A carriage runs on the front of a beam, and the screw that drives it lies behind. Link the two, over the top. Datum: the screw's axis, at the right face of the nut's seat; x right, y rearward, z up.

- The beam fills y -43 to -23, up to z 20.
- The carriage column's back face is at y -51.5. Four M3 screws come through it at x -16 and -4, z 25 and 32, and reach in 5.7 mm.
- The ball nut has a 12 mm body and a flange that lies on the right face, with two 3.4 mm holes at y ±9. It must settle where the 6 mm screw puts it, up to 0.4 mm off.
- A sensor flag takes two M2 screws in the right face, at y -6.8 and -1.8, z 12.
- A lead clip needs an M3 thread on top.

Thrust reaches 49 N along x. The screw is already in place when this part goes on. 20 a year.

The shape is a hook in 6061: a pad on the column, a bar over the beam with 1 mm of clearance, and a leg down to the nut.

The pad is 20 x 14 and 10 deep, which holds M3 threads 6.5 deep. Bar and leg are 8 mm thick along x, and the bar is 6 high. At the pad's rear edge, 49 N x 41.5 mm = 2030 N mm on a section of 6 x 8² / 6 = 64 mm³ gives 32 MPa. The drop to the nut adds some twist, and 6061 has ample margin for both.

The nut's bore is 13 mm, and its screws are M2.5 in the 3.4 mm flange holes, so it can shift 0.45 mm each way before it is clamped. A 7 mm gate below the bore lets the arm drop over the screw.

It is milled from plate in two set-ups. The threads in its edges are drilled in a jig.

The model, in OpenSCAD:

```openscad
// X nut arm.

$fn = 96;
eps = 0.01;

PITCH = [[2, 0.4], [2.5, 0.45], [3, 0.5], [4, 0.7], [5, 0.8]];
LEAD_IN = 0.3;

GRID = 20;  // slotted profile, series 5: 6 slot, 4.2 core
PORTAL_Y = 180;
BEAM_FRONT = PORTAL_Y - GRID / 2;
BEAM_REAR = PORTAL_Y + GRID / 2;

GUIDE_H = 10;
BALL_NUT_D = 12;
BALL_PCD = 18;
NUT_SEAT_T = 8;
SWITCH_H = 5.5;
SWITCH_GAP = 0.7;
FLAG_SCREWS = [10, 15];
X_SCREW_OUT = 23;
X_NUT_X = 10;
X_SCREW_Y = BEAM_REAR + X_SCREW_OUT;
SCREW_GATE = 7;
COLUMN_W = 20;
COLUMN_T = 6;
COLUMN_STEP = 1.5;
COLUMN_Y = BEAM_FRONT - GUIDE_H - COLUMN_T;
COLUMN_BACK = COLUMN_T + COLUMN_STEP;
ARM_FRONT = COLUMN_Y + COLUMN_BACK - X_SCREW_Y;
ARM_LOW = GRID + 1;
ARM_T = 6;
ARM_PAD_L = 10;
ARM_PAD_H = 14;
ARM_LEG_W = 25;
ARM_LEG_LOW = -8;
ARM_BEVEL = 9;
ARM_R = 3.5;      // inner corners
ARM_EDGE_R = 2;   // outer corners
ARM_TOP = ARM_LOW + ARM_T;
ARM_LEG = ARM_LEG_W / 2;
X_NUT_ROOM = BALL_NUT_D + 1;
X_NUT_SCREW = 2.5;
X_FLAG_Y = SWITCH_H + SWITCH_GAP - X_SCREW_OUT;
X_FLAG_Z = 12;
CLIP_D = 3;
CLIP_Y = -17;


// A threaded hole down from the origin; a blind one has a deeper core.
module tapped(m, depth, blind = true) {
    pitch = lookup(m, PITCH);
    translate([0, 0, -depth - (blind ? 0 : eps)])
        cylinder(d = m, h = depth + (blind ? eps : 2 * eps));
    if (blind)
        translate([0, 0, -depth - 3 * pitch])
            cylinder(d = m - pitch, h = depth + 3 * pitch + eps);
}

// A round seat through the arm, with its lead-in.
module seat(d, depth) {
    translate([0, 0, -depth - eps])
        cylinder(d = d, h = depth + 2 * eps);
    translate([0, 0, -LEAD_IN])
        cylinder(r1 = d / 2, r2 = d / 2 + LEAD_IN + eps, h = LEAD_IN + eps);
}

// The clip's hole ends level with the arm's underside, also where it meets
// the round of the leg's corner; only the flat underside is cut through.
module clip_hole() {
    flat_end = -ARM_LEG - ARM_R - CLIP_Y;
    cylinder(d = CLIP_D, h = ARM_T + eps);
    intersection() {
        translate([0, 0, -eps])
            cylinder(d = CLIP_D, h = ARM_T);
        translate([-CLIP_D, flat_end - 2 * CLIP_D, -1])
            cube([2 * CLIP_D, 2 * CLIP_D, ARM_T]);
    }
}

module pad_outline() {
    translate([ARM_FRONT, ARM_LOW])
        hull() {
            square([ARM_PAD_L, ARM_PAD_H - ARM_EDGE_R]);
            square([ARM_PAD_L - ARM_EDGE_R, ARM_PAD_H]);
            translate([ARM_PAD_L - ARM_EDGE_R, ARM_PAD_H - ARM_EDGE_R])
                circle(ARM_EDGE_R);
        }
}

module leg_outline() {
    hull() {
        for (side = [-1, 1])
            translate([side * (ARM_LEG - ARM_EDGE_R), ARM_LEG_LOW + ARM_EDGE_R])
                circle(ARM_EDGE_R);
        polygon([
            [-ARM_LEG, ARM_TOP],
            [ARM_LEG - ARM_BEVEL, ARM_TOP],
            [ARM_LEG, ARM_TOP - ARM_BEVEL]
        ]);
    }
}

module arm_outline() {
    offset(r = -ARM_R) offset(delta = ARM_R) {
        pad_outline();
        leg_outline();
        translate([ARM_FRONT, ARM_LOW])
            square([-ARM_FRONT, ARM_T]);
    }
}

// Extrudes a YZ outline from x = 0 to the left.
module extrude_left(width) {
    translate([-width, 0, 0])
        rotate([90, 0, 90])
            linear_extrude(width)
                children();
}

difference() {
    union() {
        extrude_left(NUT_SEAT_T) arm_outline();
        extrude_left(COLUMN_W) pad_outline();
    }

    // ball nut seat and the gate for its screw
    rotate([0, 90, 0])
        seat(X_NUT_ROOM, NUT_SEAT_T);
    translate([-NUT_SEAT_T - eps, -SCREW_GATE / 2, ARM_LEG_LOW - eps])
        cube([NUT_SEAT_T + 2 * eps, SCREW_GATE, -ARM_LEG_LOW + eps]);

    // nut threads
    for (side = [-1, 1])
        translate([0, side * BALL_PCD / 2, 0])
            rotate([0, 90, 0])
                tapped(X_NUT_SCREW, NUT_SEAT_T, blind = false);

    // flag threads
    for (y = FLAG_SCREWS)
        translate([0, X_FLAG_Y + y, X_FLAG_Z])
            rotate([0, 90, 0])
                tapped(2, 4);

    // pad threads
    for (x = [-6, 6], z = [4, 11])
        translate([x - X_NUT_X, ARM_FRONT, ARM_LOW + z])
            rotate([90, 0, 0])
                tapped(3, 6.5);

    // clip thread
    translate([-NUT_SEAT_T / 2, CLIP_Y, ARM_LOW])
        clip_hole();
}
```
